- Holds a milk stop valve with a 100 mm handwheel, high on the mast of a filling machine.
- Datum: the front face of a steel crossbar, 60 mm high, whose middle is 2,566 mm above the floor. The bar can be welded to.
- The valve's axis is upright, 20 mm ahead of the bar and midway along it.
- The valve's flange comes up from below. Its face is at 2,552 mm, with two M6 threads 32 mm to each side. Its 24 mm neck passes upward.
- Two 8 mm guide rods for the paper stand 93 mm ahead of the bar and 66 mm to each side. Keep at least 10 mm clear of them.
- Worst load: a fitter grabs the wheel's front rim, 500 N down.
- Damp, painted surroundings; 12 a year.

A flat plate welded along the crossbar is enough, because the valve's axis is only 20 mm from the weld. Its underside lies on the flange at 2,552 mm. At 8 mm thick, its top is at 2,560 mm.

The weakest section runs through the valve's hole. There 116 mm of width, less one 25 mm hole and two of 6.6 mm, leaves 78 mm. The grabbed wheel rim is 50 mm further out: 500 × 50 = 25,000 N mm, or about 30 N/mm². S235 carries that easily.

The plate reaches 84 mm forward. Square front corners would come within 8 mm of the guide rods. Rounded to 20 mm, they leave 16 mm.

Laser cutting gives the outline and all three holes in one pass. The shelf is painted with the crossbar after welding.

The part in build123d (millimetres):

```python
"""Valve shelf.

x runs forward, and the crossbar's front face is at x = 24. y = 0 is midway along the bar. z = 0 is the shelf's top, 2,560 mm above the floor."""

from build123d import *

CLEAR = {4: 4.5, 5: 5.5, 6: 6.6, 8: 9, 10: 11, 12: 13.5}
BAR_THICK = 20
UPPER_BAR_X = 4
VALVE_X = 44
WAY = {"X": Vector(1, 0, 0), "Y": Vector(0, 1, 0), "Z": Vector(0, 0, 1)}
CENTRE = ((0, 0),)


def across(axis, along):
    """The sketch plane square to an axis. Its coordinates are (y, z), (x, z) or (x, y)."""
    return {"X": Plane.YZ.offset(along), "Y": Plane.XZ.offset(-along), "Z": Plane.XY.offset(along)}[axis]


def outline(*corners):
    """A sketch through (u, v) or (u, v, corner radius)."""
    with BuildSketch() as sketch:
        Polygon(*[c[:2] for c in corners], align=None)
        for u, v, radius in (c for c in corners if len(c) == 3):
            fillet(sketch.vertices().sort_by_distance((u, v, 0))[0], radius)
    return sketch.sketch


def mirrored_v(*half):
    """Corners on +v, followed by their mirror images."""
    return [*half, *[(c[0], -c[1], *c[2:]) for c in reversed(half)]]


def slab(axis, a, b, sketch, mode=Mode.ADD):
    extrude(across(axis, min(a, b)) * sketch, abs(b - a), dir=WAY[axis], mode=mode)


def rod(axis, d, a, b, places=CENTRE, mode=Mode.ADD):
    with BuildSketch() as sketch:
        with Locations(*places):
            Circle(d / 2)
    slab(axis, a, b, sketch.sketch, mode)


def drill(axis, d, a, b, places=CENTRE):
    rod(axis, d, a, b, places, Mode.SUBTRACT)


def grid(us, vs):
    return [(u, v) for u in us for v in vs]


def both(size, about=0):
    return about - size, about + size


back = UPPER_BAR_X + BAR_THICK
with BuildPart() as p:
    slab("Z", -8, 0, outline(*mirrored_v((back, 58), (108, 58, 20))))
    drill("Z", 25, -8, 0, [(VALVE_X, 0)])
    drill("Z", CLEAR[6], -8, 0, grid((VALVE_X,), both(32)))

result = p.part
```
